On top of a drone's outer-rotor motor a spinning part joins shaft, magnet ring and propeller; it passes on 550 N of lift and up to 42 N m, at up to 2,300 rpm, and must let cooling air up from the windings. With z = 0 at the magnet ring's upper end, the ring is 158 mm inside and 168 outside, and the 20 mm shaft has a 25 mm shoulder at z = -2, measures 20.04 mm above it, ends near z = 21 and takes an M8 screw with a 24 mm washer. The propeller's clamp sits at z = 17 with a 30 mm centring hole and four M6 screws at (±19, ±12.5), a plastic fan cover stands at z = 5 on four 4 mm pegs at 69 mm radius, the windings end at z = -3, and 4,000 are needed a year.

Everything that spins is centred by this part, so its seats must run true to one another, and it must not crack in years of vibration. I forge it in 6061-T6 and turn the seats. A casting could hide pores in the thin web.

The web is 5 mm thick and carries a 64 mm hub. A 157.95 mm spigot centres the magnet ring, which is bonded on. The bore is a press fit on the shaft, 23 mm long. A 30 mm pilot above the hub centres the propeller; it is turned true to the bore and spigot, which keeps the balance.

Four M6 threads in the hub take the clamp. They lie 22.7 mm from the axis, so 42 N m comes to 460 N a screw, which friction under the clamp can hold.

Eight 24 mm holes at 52 mm radius let the air through. Nearly 16 mm of web stays between them to carry the torque.

The part in build123d (millimetres):

```python
"""Rotor bell. The magnet ring's upper end, z = 0 in the brief, lies at z = 96 here."""

import math
from collections import namedtuple
from functools import cache
from build123d import *

Hole = namedtuple("Hole", "at along d depth tap sink fine", defaults=(0, 0, 0))
PITCH = {3: 0.5, 4: 0.7, 5: 0.8, 6: 1, 8: 1.25, 10: 1.5, 12: 1.75}
UP = (0, 0, 1)
DOWN = (0, 0, -1)
SIDES = (1, -1)
STOCK = 1
LEAD_IN = 0.8
BEARING = (20, 42, 12)
RING_D = 168
RING_IN = 158
BELL_Z, BELL_HUB, BELL_NOSE, BELL_TOP, VENT_R, VENT_D = (96, 101), 64, 94, 113, 52, 24
PROP_PILOT, PILOT_TOP = 30, BELL_TOP + 4  # the pilot centres the propeller to 0.015
FAN_PEG_R = 69
FAN_PEG = 4
PROP_SCREWS = [(x * 19, y * 12.5) for x in SIDES for y in SIDES]


def outline(points, radius=0):
    anticlockwise = sum(a[0] * b[1] - a[1] * b[0] for a, b in zip(points, [*points[1:], points[0]])) > 0
    with BuildSketch() as flat:
        Polygon(*(points if anticlockwise else points[::-1]), align=None)
        if radius:
            fillet(flat.vertices(), radius)
    return flat.sketch


def rod(d, at, along, length, end_d=None):
    """A cylinder, or with end_d a cone."""
    plane = Plane(Vector(at), z_dir=Vector(along))
    return Solid.make_cone(d / 2, end_d / 2, length, plane) if end_d is not None else Solid.make_cylinder(d / 2, length, plane)


def seat_bore(d, mouth, along, depth, lead=LEAD_IN):
    """A bore with a chamfer at its mouth."""
    return [rod(d, mouth, along, depth), rod(d + 2 * lead, mouth, along, lead + 0.5, d - 1)]


def turned(profile, radius=0):
    """A profile of (radius, z) turned about z."""
    with BuildPart() as body:
        revolve(Plane.XZ * outline(profile, radius), Axis.Z)
    return body.part


def bores(holes):
    """The room that drills and taps leave; a thread is plain, and its drill goes on to the hole's depth."""
    cuts = []
    for h in holes:
        mouth, way = Vector(h.at), Vector(h.along)
        cuts.append(rod(h.d, mouth, way, h.tap or h.depth))
        if h.tap and h.depth > h.tap:
            cuts.append(rod(h.d - PITCH[h.d], mouth + way * h.tap, way, h.depth - h.tap))
        if h.sink:
            cuts.append(rod(h.sink, mouth, way, (h.sink - h.d) / 2 + 0.5, h.d - 1))
    return cuts


def circle_of(radius, count, first=0):
    return [(radius * math.cos(a), radius * math.sin(a)) for k in range(count) for a in [math.radians(first + 360 * k / count)]]


SPIGOT_Z, SPIGOT_D = BELL_Z[0] - 4, RING_IN - 0.05
FAN_PEGS = circle_of(FAN_PEG_R, 4)
SPIGOT_PROFILE = [(SPIGOT_D / 2 - LEAD_IN, SPIGOT_Z), (SPIGOT_D / 2, SPIGOT_Z + LEAD_IN), (SPIGOT_D / 2, BELL_Z[0]), (RING_D / 2 + 0.5, BELL_Z[0])]
PILOT_PROFILE = [(PROP_PILOT / 2 - 0.6, PILOT_TOP), (PROP_PILOT / 2 - 0.015, PILOT_TOP - 0.6), (PROP_PILOT / 2 - 0.015, BELL_TOP), (BELL_HUB / 2 + 1, BELL_TOP)]
BELL_HOLES = [
    *(Hole((x, y, BELL_TOP), DOWN, 6, 23, 23) for x, y in PROP_SCREWS),
    *(Hole((x, y, BELL_Z[1]), DOWN, FAN_PEG + 0.2, 8) for x, y in FAN_PEGS),
    *(Hole((x, y, BELL_Z[1]), DOWN, VENT_D, 14) for x, y in circle_of(VENT_R, 8, 22.5)),
]


@cache
def rotor_bell_forging():
    r, hub, under = RING_D / 2, BELL_HUB / 2, BELL_Z[0] - STOCK
    with BuildPart() as bell:
        add(turned([(0, BELL_NOSE - STOCK), (hub - 1, BELL_NOSE - STOCK), (hub + 1, BELL_Z[0]), (74, BELL_Z[0]), (75, SPIGOT_Z), (RING_IN / 2 + 0.8, SPIGOT_Z), (RING_IN / 2 + 1.2, under),
                    (r, under), (r - 0.5, BELL_Z[1]), (hub + 2, BELL_Z[1]), (hub, BELL_Z[1] + 2), (hub - 0.8, BELL_TOP + STOCK),
                    (PROP_PILOT / 2 + 2, BELL_TOP + STOCK), (PROP_PILOT / 2 + 1, PILOT_TOP + STOCK), (0, PILOT_TOP + STOCK)]))
    return bell.part


with BuildPart() as bell:
    add(rotor_bell_forging())
    split(bisect_by=Plane.XY.offset(PILOT_TOP), keep=Keep.BOTTOM)
    add(turned([*PILOT_PROFILE, (BELL_HUB / 2 + 1, PILOT_TOP)]), mode=Mode.SUBTRACT)
    add([turned([*SPIGOT_PROFILE, (RING_D / 2 + 0.5, SPIGOT_Z)]), rod(80, (0, 0, BELL_NOSE), DOWN, 5)], mode=Mode.SUBTRACT)
    add(seat_bore(BEARING[0], (0, 0, BELL_NOSE), UP, PILOT_TOP - BELL_NOSE), mode=Mode.SUBTRACT)
    add(bores(BELL_HOLES), mode=Mode.SUBTRACT)

result = bell.part
```
